Design the leg that joins a cotton candy cart's cabinet to its axle. Each cart has two, so 8,000 a year. Heights are from the axle's centre.

At the top it enters a square socket with a 27 mm bore, from 227 to 264. An M6 bolt crosses the socket at 239, parallel to the axle. It runs in a 10 mm spacer that must pass the leg's outer wall and bear on the inner wall from inside, so that the leg is clamped to the socket's inner side.

The axle is 12 mm thick and passes straight through. A 25 mm square rail is welded on with its centre at 29. A plug with a 13 mm shank closes the lower end.

The axle pushes up with 205 N and, at a cable cover, back with 100 N. The cart stands on wet grass.

Bending at the socket's mouth decides the section: 100 N × 227 mm = 22.7 N m. A 25 × 25 × 1.5 mm tube in S235 has a section modulus of about 990 mm³, so the stress is 23 MPa. The tube also slides into the 27 mm socket and sits flush with the rail.

It is 289 mm long, from the socket's top to 25 mm below the axle. That leaves nearly 6 mm between the plug's shank and the axle hole.

At the socket bolt the inner wall has a 6.6 mm hole and the outer wall a 10.5 mm one, so the spacer passes one and stops on the other. The axle holes are 12.4 mm in both walls. The tube is sawn, drilled in a jig, welded to its rail and powder coated.

The model, in CadQuery:

```python
"""Short leg: its lower end lies on z = 0, the axle's centre on z = 25, and its outer side looks along -y. The heights below are from the ground."""

import cadquery as cq

T = 1  # the cabinet's sheet
FLOOR_Z = 461
CLEAR = {3: 3.4, 4: 4.5, 5: 5.5, 6: 6.6}  # clearance holes
TUBE, TUBE_WALL, TUBE_R = 25, 1.5, 2.5
SOCKET_BOLT_Z = 434
LEG_TOP = FLOOR_Z - 2 * T
SHORT_LEG_Z = 170
SPACER_HOLE = 10.5
WHEEL_R = 195
WHEEL_BORE = 12.4


def holes(plane, d, points, depth=2 * T):
    """Round cutters that reach depth to each side of the plane."""
    return plane.pushPoints(points).circle(d / 2).extrude(depth, both=True)


def square_tube(length, size=TUBE, wall=TUBE_WALL, bolts=(), axles=(), bores=(CLEAR[6], SPACER_HOLE)):
    """Along z from 0, with cross holes at these heights; a bolt's spacer passes the wall on -y and bears on the other."""
    inside = size - 2 * wall
    bore = cq.Workplane("XY").rect(inside, inside).extrude(length).edges("|Z").fillet(TUBE_R - wall)
    tube = cq.Workplane("XY").rect(size, size).extrude(length).edges("|Z").fillet(TUBE_R).cut(bore)
    for z in bolts:
        tube = tube.cut(holes(cq.Workplane("XZ"), bores[0], [(0, z)], size))
        tube = tube.cut(holes(cq.Workplane("XZ").workplane(offset=size / 2), bores[1], [(0, z)], wall + 1))
    for z in axles:
        tube = tube.cut(holes(cq.Workplane("XZ"), WHEEL_BORE, [(0, z)], size))
    return tube


SHORT_LEG = dict(length=LEG_TOP - SHORT_LEG_Z, bolts=[SOCKET_BOLT_Z - SHORT_LEG_Z], axles=[WHEEL_R - SHORT_LEG_Z])

result = square_tube(**SHORT_LEG)
```
